Each lower door of a stainless steel cabinet turns on a fixed upright pin at the sill. Heights count from the sill's top face.

- **Sill block:** 30 mm high, with an 8.1 mm bore right through. An M5 set screw enters from the side at half height, -15 mm.
- **Door bush:** blind bore of 8.3 mm, from 3.2 to 18.2 mm. The door stands on shims round the pin, and must not ride on the pin's tip.
- **Load:** 100 N at the open door's edge makes its stay pull with 480 N. The pin takes this sideways, about 8 mm up.
- **Removal:** downward, with the door in place. There is 94 mm between block and ground, and nothing to push on from above.
- **Earthing:** the door is earthed through this pin.
- **Cleaning:** 70% isopropanol.
- **Quantity:** 600 a year.

With a blind bush above it, this pin can only leave downward, and someone must be able to grip it. Its lower end therefore has an M4 thread 6 mm deep: screw in any M4 screw and pull.

I turn it from bright 8 mm bar of 303, which machines easily, needs no coating and so leaves bare metal to touch the bush. The bar's own surface fits the 8.1 mm bore, so only ends, groove and thread are cut.

The pin is 44 mm long. 30 mm fill the block, and 14 mm stand above it and end 4.2 mm short of the bush's floor, so the shims carry the door. At 44 mm it also comes out within the 94 mm below. Both ends have 0.8 mm chamfers; the upper one finds the bores.

The groove, 5.5 mm wide and 6 mm in diameter, takes the M5 screw's end. It is also the weakest place. If the pin bears at the block's two ends, 480 N x 8 mm x 17.75 / 30 = 2.3 N·m acts there on 21 mm³, or about 110 MPa.

CAD program (CadQuery, mm):

```python
"""Sill pin. It is drawn out downward by a screw in its end. z = 0 is the groove's middle, 15 mm below the sill's top face."""

import cadquery as cq

RAIL = 30
PIVOT_D = 8
PIVOT_OUT = 14
PIVOT_GROOVE = (6, 5.5)
PIVOT_EDGE = 0.8
PULL_THREAD = (4, 6)


def make_middle_pin(below=PIVOT_OUT):
    """A set screw in its groove holds it; with that undone it slides out and frees the door."""
    groove = (
        cq.Workplane("XY", origin=(0, 0, -PIVOT_GROOVE[1] / 2))
        .circle(RAIL / 2)
        .circle(PIVOT_GROOVE[0] / 2)
        .extrude(PIVOT_GROOVE[1])
    )
    return (
        cq.Workplane("XY", origin=(0, 0, -RAIL / 2 - below))
        .circle(PIVOT_D / 2)
        .extrude(RAIL + below + PIVOT_OUT)
        .edges("%CIRCLE")
        .chamfer(PIVOT_EDGE)
        .cut(groove)
    )


result = (
    make_middle_pin(below=0)
    .faces("<Z")
    .workplane(origin=(0, 0, -RAIL / 2))
    .hole(PULL_THREAD[0], PULL_THREAD[1])
)
```
